One ring must seal an oval piston in both directions, in a greased aluminium bore 68 x 32 with round ends, at 0.5 to 7 bar, up to 500 mm/s and -10 to 60 °C. Its groove is 4 wide with a 60 x 24 round-ended floor, which leaves 4 mm to the bore; at 7 bar the bore's flats bulge about 0.12, and the piston can sit 0.1 off centre. Friction must stay low enough to start at the lowest pressure, the ring has to stretch over the one-piece piston, and the yearly need is 3,000.

Nitrile suits the grease and the temperatures, stretches over the piston, and can be compression moulded to this oval.

The section is 4.45 high in 4 mm of room, a squeeze of 10 per cent. Bulge and offset together take 0.22 of the 0.45, so 0.23 remains at the worst place. More squeeze would add friction; the estimated 50 N at break-away is still to be tested at 0.5 bar.

Two blunt lobes, one on the groove floor and one on the bore, are joined by a waist 1.6 wide. The waist gives the rubber somewhere to go: the section fills 12.6 of the groove's 16 mm², or 79 per cent. The shoulders are 3.7 wide in the 4 mm groove and lean on its flanks, so drag cannot roll the ring over. The inner edge is moulded 0.1 inside the groove floor, so it hugs the piston. The mould parts at the edge of the 0.6 mm sealing lands. Squeezed, the lobes flatten well past that edge, so flash there would bear on the bore and the groove floor; it must be trimmed to 0.1 mm or less.

CAD program (OpenSCAD, mm):

```openscad
// Piston seal. Two lobes and a waist, in the free shape. The middle plane is z = 0.

$fn = 192;

BORE_W = 68;  // the area of a 50 mm round piston
BORE_T = 32;
SEAL_GROOVE_DEPTH = 4;
SEAL_W = 3.7;
SEAL_WAIST = 1.6;
SEAL_LAND = 0.6;
SEAL_R = 0.3;
SEAL_CROWN = 0.7;  // blunt lobes, whose shoulders lean on the groove's flanks and keep the seal upright
SEAL_NOTCH = 1.6;
SEAL_HUG = 0.1;  // its free shape, into the groove's floor
SEAL_PRESS = 0.35;  // and into the bore, whose flats bulge 0.12 at 7 bar

inner = BORE_T / 2 - SEAL_GROOVE_DEPTH - SEAL_HUG;
outer = BORE_T / 2 + SEAL_PRESS;
middle = (inner + outer) / 2;
notch = SEAL_NOTCH / 2;
side = [
    [inner, SEAL_LAND / 2],
    [inner + SEAL_CROWN, SEAL_W / 2],
    [middle - notch, SEAL_W / 2],
    [middle, SEAL_WAIST / 2],
    [middle + notch, SEAL_W / 2],
    [outer - SEAL_CROWN, SEAL_W / 2],
    [outer, SEAL_LAND / 2]
];
straight = (BORE_W - BORE_T) / 2;

function unit(v) = v / norm(v);

// The arc of radius r that rounds corner b between its neighbours a and c
function fillet(a, b, c, r, steps = 8) =
    let (
        u = unit(a - b),
        v = unit(c - b),
        half = acos(u * v) / 2,
        centre = b + unit(u + v) * r / sin(half),
        from = b + u * r / tan(half) - centre,
        to = b + v * r / tan(half) - centre,
        sweep = 180 - 2 * half
    )
    [for (i = [0:steps])
        centre + (from * sin(sweep * (1 - i / steps)) + to * sin(sweep * i / steps)) / sin(sweep)];

// Section of the seal: x away from the axis, y along it; the lands keep sharp corners
module lobes() {
    corners = concat(
        [for (p = side) [p[0], -p[1]]],
        [for (i = [len(side) - 1:-1:0]) side[i]]
    );
    n = len(corners);
    polygon([
        for (i = [0:n - 1])
            each abs(corners[i][1]) > SEAL_LAND / 2 + 0.1
                ? fillet(corners[(i + n - 1) % n], corners[i], corners[(i + 1) % n], SEAL_R)
                : [corners[i]]
    ]);
}

module round_end() {
    translate([straight, 0, 0])
        rotate([0, 0, -90])
            rotate_extrude(angle = 180)
                lobes();
}

module straight_side() {
    rotate([90, 0, 90])
        linear_extrude(height = 2 * straight, center = true)
            lobes();
}

union() {
    round_end();
    mirror([1, 0, 0]) round_end();
    straight_side();
    mirror([0, 1, 0]) straight_side();
}
```
